Design the tub of a robot's lift-out box: 300 ml of dust on the left, 250 ml of water on the right. In mm from the robot's centre and the floor: x right, y ahead, z up.

- Well: x ±107.2, y −79.5 to 2.5, seat z 13.3. A top plate closes the tub at z 54.2.
- Dirt inlet, front: 56 × 11, centre x −19, z 43.5. It meets 3 mm foam, backed at y 4.7, through a notch in the well.
- Filter, rear: a frame 86 × 28, 14 deep, centre x −54, z 36.2, sleeved for an 88.4 × 30.4 window. A fingertip must get behind its right-hand tab.
- Dust door, below: 2 mm pins along y at x 10.5, z 16. Its 13 wide catch hooks at the left wall, y −38.5, z 29.
- Tank valve: 8 mm hole at (93, −68), hanging 7.5 below its seat.
- Magnet: 10 × 2 at (52, −35), underneath.

Suction reaches 5,000 Pa. 100,000 yearly.

Users should see the dust and the water level, so the tub is clear polycarbonate. It is moulded open at the top, which lets one core form both rooms.

The outside tapers by 0.6 degrees toward the bottom and so finds its way into the well. Walls are 2.2 mm. Suction hardly loads them: about 0.5 × 0.005 × (34 / 2.2)² = 0.6 MPa in the long walls.

A 2 mm divider at x 14.8 splits the volume. The tank averages 88.4 × 76.2 × 38.7 mm; less 7 ml for the valve's step, that is just over 250 ml. With door, filter and top fitted, the dust room holds about 290 ml, 10 short of the aim.

The tank's underside steps up to 26.5 mm at the valve, so the valve hangs inside the tub's outline. The dust room's floor is a ledge for the door's seal. A niche in the left wall takes the catch.

The inlet stands 0.8 mm proud, with a ramp below it that squeezes the foam on the way down. Slides form inlet, filter window and pin holes.

The model, in build123d:

```python
"""Container."""

from functools import cache
from math import radians, tan
from build123d import *

DRAFT, BORE_DRAFT, SHUT_DRAFT = 1, 0.6, 3.5  # the last where cavity and core shut on each other
COVE, SMALL_COVE = 1, 0.6  # radii of inside corners, the second where a neighbour lies close
RUN = 0.2  # play of a moulded running fit; the door's pins are greased
HEIGHT = 83
BIN_X, BIN_FRONT, BIN_REAR, BIN_Z, BIN_RIM, BIN_CORNER = 106.8, 2, -79, 13.3, 54.2, 5
BIN_WALL = 2.2
BIN_DRAFT = 0.6
DIVIDER_X = 14.8
PORT_X0 = -47
PORT_X1 = 9
PORT_Z0 = 38
PORT_Z1 = 49
PORT_SEAT = 4.5
PORT_BOSS = 0.8
VALVE = (93, -68)
VALVE_Z = 26.5
FILTER_X = -54
FILTER_Z = 36.2
FILTER_W = 86
FILTER_H = 28
FILTER_SEAT = BIN_REAR - 0.2
BIN_MAGNET, BIN_MAGNET_D, BIN_MAGNET_H = (52, -35), 10, 2  # a pair holds it down against the tank valve's spring
FILTER_GAP = 1.2
DUST_MOUTH = (-95.4, 3, -71.8, -5.2)
LEDGE_Z = 18.7
LEDGE_TOP = 20.5
DUST_HINGE = (10.5, 16)
DUST_PIN_L = 8
CATCH_X = -99.8
CATCH_W = 20
CATCH_Z = 29
PIN_D = 2


def rect(x0, x1, y0, y1, corner=0):
    with BuildSketch() as outline:
        with Locations(((x0 + x1) / 2, (y0 + y1) / 2)):
            if corner:
                RectangleRounded(abs(x1 - x0), abs(y1 - y0), corner)
            else:
                Rectangle(abs(x1 - x0), abs(y1 - y0))
    return outline.sketch


def poly(points, corner=0):
    turn = sum(a[0] * b[1] - a[1] * b[0] for a, b in zip(points, [*points[1:], points[0]]))
    with BuildSketch() as outline:
        Polygon(*(points if turn > 0 else points[::-1]), align=None)
        if corner:
            fillet(outline.vertices(), corner)
    return outline.sketch


def prism(sketch, z0, z1, draft=DRAFT, plane=Plane.XY):
    """The sketch at z0, extruded to z1; it narrows on the way by the draft, or widens if that is negative."""
    solids = []
    for face in sketch.faces():
        solid = Solid.extrude(Pos(0, 0, z0) * face, (0, 0, z1 - z0))
        if draft:
            sides = [f for f in solid.faces() if abs(f.normal_at().Z) < 0.5]
            solid = solid.draft(sides, Plane((0, 0, z0), z_dir=(0, 0, z1 - z0)), draft)
        solids.append(plane.location * solid)
    return solids


def block(x0, x1, y0, y1, z0, z1, draft=0, corner=0, plane=Plane.XY):
    return prism(rect(x0, x1, y0, y1, corner), z0, z1, draft, plane)


def posts(places, d, z0, z1, draft=0, plane=Plane.XY):
    """Round posts or bores, d across at z0, that narrow toward z1 by the draft."""
    height, solids = abs(z1 - z0), []
    for x, y in places:
        foot = Plane((x, y, z0), z_dir=(0, 0, z1 - z0))
        solid = Solid.make_cone(d / 2, d / 2 - height * tan(radians(draft)), height, foot) if draft else Solid.make_cylinder(d / 2, height, foot)
        solids.append(plane.location * solid)
    return solids


def edges_at(shape, z):
    return ShapeList(e for e in shape.edges() if all(abs(e.position_at(t).Z - z) < 1e-4 for t in (0, 0.5, 1)))


def rounded(feature, z, radius=COVE):
    """A hollow with its edges at z rounded, which leaves a cove in the piece."""
    return [solid.fillet(radius, edges_at(solid, z)) for solid in feature]


def fuse(*features):
    add([solid for feature in features for solid in feature])


def cut(*features):
    add([solid for feature in features for solid in feature], mode=Mode.SUBTRACT)


ALONG_X = Plane.YZ  # sketches in (y, z), heights along +x
ALONG_Y = Plane.XZ  # sketches in (x, z), heights along -y


def side_profile(points, reach=200):
    """An outline in (y, z), drawn right across."""
    return prism(poly(points), -reach, reach, 0, ALONG_X)[0]


def along_y(sketch, y0, y1, draft=0):
    """A sketch in (x, z) at y0, extruded to y1."""
    return prism(sketch, -y0, -y1, draft, ALONG_Y)


def port_outline(grow):
    """The dirt's way into the container, in (x, z)."""
    return rect(PORT_X0 - grow, PORT_X1 + grow, PORT_Z0 - grow, PORT_Z1 + grow, 2.5 + grow)


BIN_MIDDLE = (BIN_FRONT + BIN_REAR) / 2
CATCH_OUT = -BIN_X + BIN_WALL + 0.6
NAIL_WAY = (FILTER_X + FILTER_W / 2 + 3.4, FILTER_X + FILTER_W / 2 + 18, BIN_REAR + 4)  # a fingertip's way behind the filter's tab
CATCH_WAY = CATCH_W / 2 - 1.7  # half the width of the catch's way up to the niche
DUST_PIN_Y = (BIN_REAR + 0.6, BIN_FRONT - 0.6 - DUST_PIN_L)


def door_rebate():
    gap = BIN_WALL + 0.3
    return rounded(block(-BIN_X + gap, DIVIDER_X - 1.3, BIN_REAR + gap, BIN_FRONT - gap, BIN_Z, LEDGE_Z, BIN_DRAFT, 1), LEDGE_Z, SMALL_COVE)


def bin_rooms(inset=0):
    """Outlines of the dust room and of the water tank."""
    gap = BIN_WALL + inset
    with BuildSketch() as dust:
        add(rect(-BIN_X + gap, DIVIDER_X - 1 - inset, BIN_REAR + gap, BIN_FRONT - gap, BIN_CORNER - gap))
        add(rect(-200, CATCH_X + gap, BIN_MIDDLE - CATCH_W / 2 - gap, BIN_MIDDLE + CATCH_W / 2 + gap), mode=Mode.SUBTRACT)
        add(rect(NAIL_WAY[0] - gap, NAIL_WAY[1] + gap, -200, NAIL_WAY[2] + gap), mode=Mode.SUBTRACT)
        for corner in [*((-BIN_X, BIN_MIDDLE + way * CATCH_W / 2) for way in (1, -1)), *((x, BIN_REAR) for x in NAIL_WAY[:2])]:
            fillet(dust.vertices().sort_by_distance(corner)[0], 1.5 - inset)
    return [dust.sketch, rect(DIVIDER_X + 1 + inset, BIN_X - gap, BIN_REAR + gap, BIN_FRONT - gap, BIN_CORNER - gap)]


def dust_room():
    return rounded(prism(bin_rooms()[0], BIN_RIM, LEDGE_TOP, BIN_DRAFT), LEDGE_TOP)


def catch_niche():
    sides = block(-BIN_X - 5, 0, BIN_MIDDLE - CATCH_W / 2, BIN_MIDDLE + CATCH_W / 2, BIN_RIM, CATCH_Z, SHUT_DRAFT)[0]
    return (sides & block(-200, CATCH_X, BIN_REAR, BIN_FRONT, BIN_RIM, BIN_Z, BIN_DRAFT)[0]).solids()


def catch_ramp():
    """Under the bar that the catch hooks over; it turns the catch aside as the door is pushed shut."""
    foot = BIN_Z + 1.7
    profile = poly([(-BIN_X - 1, 0), (-BIN_X - 1, foot), (-BIN_X + 0.8, foot), (CATCH_OUT, LEDGE_Z), (CATCH_OUT, 0)])
    return (along_y(profile, BIN_REAR, BIN_FRONT)[0] & block(-200, 0, BIN_MIDDLE - CATCH_WAY + 0.3, BIN_MIDDLE + CATCH_WAY - 0.3, BIN_Z, LEDGE_Z, DRAFT)[0]).solids()


def filter_outline(grow, corner=2):
    return rect(-FILTER_W / 2 - grow, FILTER_W / 2 + grow, -FILTER_H / 2 - grow, FILTER_H / 2 + grow, corner)


FILTER_PLANE = Plane((FILTER_X, FILTER_SEAT, FILTER_Z), x_dir=(1, 0, 0), z_dir=(0, -1, 0))


@cache
def make_container():
    floor, step = BIN_Z + BIN_WALL, (VALVE[0] - 10, VALVE[1] + 10)
    with BuildPart() as tub:
        fuse(block(-BIN_X, BIN_X, BIN_REAR, BIN_FRONT, BIN_RIM, BIN_Z, BIN_DRAFT, BIN_CORNER))
        chamfer(tub.edges().group_by(Axis.Z)[0], 1)
        # Seats of the filter and of the inlet's gasket; the second has a ramp that squeezes the foam as the container goes home
        seat_z = PORT_Z0 - PORT_SEAT - 0.3
        ramp = side_profile([(0, seat_z - 3), (BIN_FRONT + PORT_BOSS + 0.5, seat_z + 0.7), (BIN_FRONT + PORT_BOSS + 0.5, HEIGHT), (0, HEIGHT)])
        fuse(block(FILTER_X - FILTER_W / 2 - 2.6, FILTER_X + FILTER_W / 2 + 2.6, FILTER_SEAT, BIN_REAR + 1, BIN_RIM, LEDGE_Z, 0),
             (ramp & block(PORT_X0 - PORT_SEAT - 0.6, PORT_X1 + PORT_SEAT + 0.6, 0, BIN_FRONT + PORT_BOSS, BIN_RIM, BIN_Z, BIN_DRAFT)[0]).solids())
        with BuildPart(mode=Mode.SUBTRACT) as water:
            fuse(prism(bin_rooms()[1], BIN_RIM, floor, BIN_DRAFT))
            cut(block(step[0] - BIN_WALL, BIN_X + 9, BIN_REAR - 9, step[1] + BIN_WALL, BIN_Z, VALVE_Z + BIN_WALL, DRAFT, 5), posts([BIN_MAGNET], BIN_MAGNET_D + 4, floor, floor + 1.5, DRAFT))
            beside_step = [e for e in water.edges(Select.NEW) if not e.is_interior]
            fillet(edges_at(water, floor) + beside_step, COVE)
        # Dust room, the ledge that the door seals on, and the rebate that the door lies in
        cut(dust_room(), block(*DUST_MOUTH, LEDGE_Z, LEDGE_TOP + COVE, corner=3), door_rebate())
        cut(catch_niche(), catch_ramp(), block(CATCH_OUT - 0.25, CATCH_X, BIN_MIDDLE - CATCH_WAY, BIN_MIDDLE + CATCH_WAY, LEDGE_Z - SMALL_COVE, CATCH_Z, BIN_DRAFT),
            *(posts([DUST_HINGE], PIN_D + RUN, -y + 2, -y - DUST_PIN_L - 2, plane=ALONG_Y) for y in DUST_PIN_Y))
        cut(rounded(block(step[0], BIN_X + 7, BIN_REAR - 7, step[1], BIN_Z, VALVE_Z, DRAFT, 3), VALVE_Z), posts([VALVE], 8, VALVE_Z, VALVE_Z + BIN_WALL + 1),
            along_y(port_outline(0), BIN_FRONT + PORT_BOSS, BIN_FRONT - BIN_WALL - 0.5, BORE_DRAFT),
            prism(filter_outline(FILTER_GAP, 2 + FILTER_GAP), 0, -3.2, BORE_DRAFT, FILTER_PLANE), posts([BIN_MAGNET], BIN_MAGNET_D + 0.1, BIN_Z, BIN_Z + BIN_MAGNET_H),
            along_y(rect(*NAIL_WAY[:2], LEDGE_TOP + 0.5, BIN_RIM + 1), FILTER_SEAT, NAIL_WAY[2], DRAFT))
    return tub.part


result = make_container()
```
